Two cable bundles, 22 and 18 mm thick, rise through an upright steel tube in the base of a robot. The robot turns ±170° above it, so they twist and slide against the wall all day. Design what protects them.

Datum is the tube's lower end. The tube is 142 mm long with a 52 mm bore, and its outside narrows to 56 mm at the top. When the robot is lowered on, a lip seal of 60 mm bore slides down over that top end, so nothing there may reach 60 mm. Keep at least 44 mm clear for the cables. The part must not creep out of the tube. Dry, with some dust; no load but the cables' rubbing. 1,500 a year.

The cables need a smooth wall without edges more than they need strength. Acetal slides well on cable sheaths and turns cleanly, so the liner is turned from acetal tube.

It is 52.1 mm outside for a 52 mm bore. This 0.1 mm of interference holds it at first, but not for good: acetal relaxes under stress, and when it cools by 20 °C it shrinks 0.1 mm more than the steel over this diameter. The collar stops it only downward, so without a second stop the liner could creep up and out of the tube. Its lowest 2.5 mm are therefore a rim, which widens from 51.5 mm at the end to 54 mm. Pressed in from above, it is squeezed by 2 mm, or 3.7%, where acetal snap fits are allowed about 4%, and springs out under the tube. Its shoulder is left sharp: the tube's bore is chamfered to 53 mm, so the rim reaches 0.5 mm under flat steel all round. It lies 0.5 mm below the tube, because the liner shrinks 0.3 mm more than the steel over its length when it cools by 20 °C. A 2 mm wall leaves a 48 mm bore; the two bundles side by side take 40.

Both ends reach past the steel, so that no cable touches a metal edge. The lower end stands out by 3 mm and opens from 48 to 50 mm. The upper end has a collar 2.5 mm thick, which rests on the tube and stops the liner from sliding down; its mouth opens to 51 mm. The collar is 57 mm across: it covers the tube's 56 mm end and still lets the 60 mm seal pass.

CAD program (OpenSCAD, mm):

```openscad
// Tube liner, upright. Its own lower end is z = 0; the tube's lower end, the brief's datum, is z = 3.

$fn = 96;

LEAD_IN = 0.5;
TUBE_SEAL_BORE = 60;
DECK = 189;
TUBE_BORE = 52;
LINER_BORE = 48;
TUBE_TOP = 331;

TUBE_CONE_D = TUBE_SEAL_BORE - 4;
LINER_RIM = [TUBE_BORE - 0.5, TUBE_BORE + 2, 2.5];  // springs out under the tube; a cone to its full width, so that the shoulder stays sharp

body_r = (TUBE_BORE + 0.1) / 2;
flange_r = (TUBE_CONE_D + 1) / 2;
flange_z = TUBE_TOP - DECK + 3;
top = flange_z + 2.5;

module half_section() {
    polygon([
        // outside, upwards
        [LINER_RIM[0] / 2, 0],
        [LINER_RIM[1] / 2, LINER_RIM[2]],
        [body_r, LINER_RIM[2]],
        [body_r, flange_z],
        [flange_r - LEAD_IN, flange_z],
        [flange_r, flange_z + LEAD_IN],
        [flange_r, top - LEAD_IN],
        [flange_r - LEAD_IN, top],
        // bore, downwards; the cables slide on it
        [(LINER_BORE + 3) / 2, top],
        [LINER_BORE / 2, top - 2.5],
        [LINER_BORE / 2, 3],
        [(LINER_BORE + 2) / 2, 0]
    ]);
}

rotate_extrude() half_section();
```
